A 1.42 kg camera needs a threaded socket in its underside, for tripods and ceiling mounts.

Take the underside of the camera's 1.5 mm steel bottom plate as zero, up being positive. The plate can be pierced as you need around the centre. Rubber feet reach down to −3 mm, and a mount may be wide enough to touch them. A circuit board's underside lies at +7 mm, with wires above it.

The mount's screw is 1/4-20 UNC and stands out by up to 5.5 mm; some users will own longer ones, which must never reach the wires. The worst load is a hand that pushes 50 N sideways, 190 mm above zero. Hanging upside down must also be safe. Users will screw it on and off for years. We need 20,000 a year.

The sideways hand decides the shape: 50 N × 193 mm, down to the mount's face, tips the socket with 9,650 N mm. On a 10 mm face the tripod's screw would have to resist with 1,930 N. A flange of 44 mm brings that to 9,650 / 22 = 440 N, so I make the flange wide and put it under the plate, where the mount clamps it directly.

It is 2.5 mm thick and ends 0.5 mm above the bottom of the feet. Four M2.5 threads on an 18 mm radius take screws from inside the plate; they also stop it turning and carry the camera when it hangs.

The 10 mm body rises to +6.3 mm, clear of the board. The thread is 6 mm deep, and its 5.1 mm core hole stops at 8 mm, leaving a 0.8 mm floor against long screws.

It is turned from free-cutting steel and zinc plated. The wide flange wastes bar, which I accept for one solid piece.

The model, in CadQuery:

```python
"""Tripod socket."""

import cadquery as cq

TRIPOD_D = 6.35
TRIPOD_DEPTH = 6
TRIPOD_CORE = (5.1, 8)
SOCKET_D, SOCKET_H, SOCKET_FLANGE, SOCKET_BOLT = 10, 8.8, (44, 2.5), 18

base = cq.Workplane("XY", origin=(0, 0, -SOCKET_FLANGE[1]))

result = (
    base.circle(SOCKET_FLANGE[0] / 2).extrude(SOCKET_FLANGE[1])
    .union(base.circle(SOCKET_D / 2).extrude(SOCKET_H))
)
for d, depth in ((TRIPOD_D, TRIPOD_DEPTH), TRIPOD_CORE):  # blind: a long screw stops short of the harnesses
    result = result.cut(base.circle(d / 2).extrude(depth))

bolts = base.polarArray(SOCKET_BOLT, 45, 360, 4).circle(1.25).extrude(SOCKET_FLANGE[1])
result = result.cut(bolts)
```
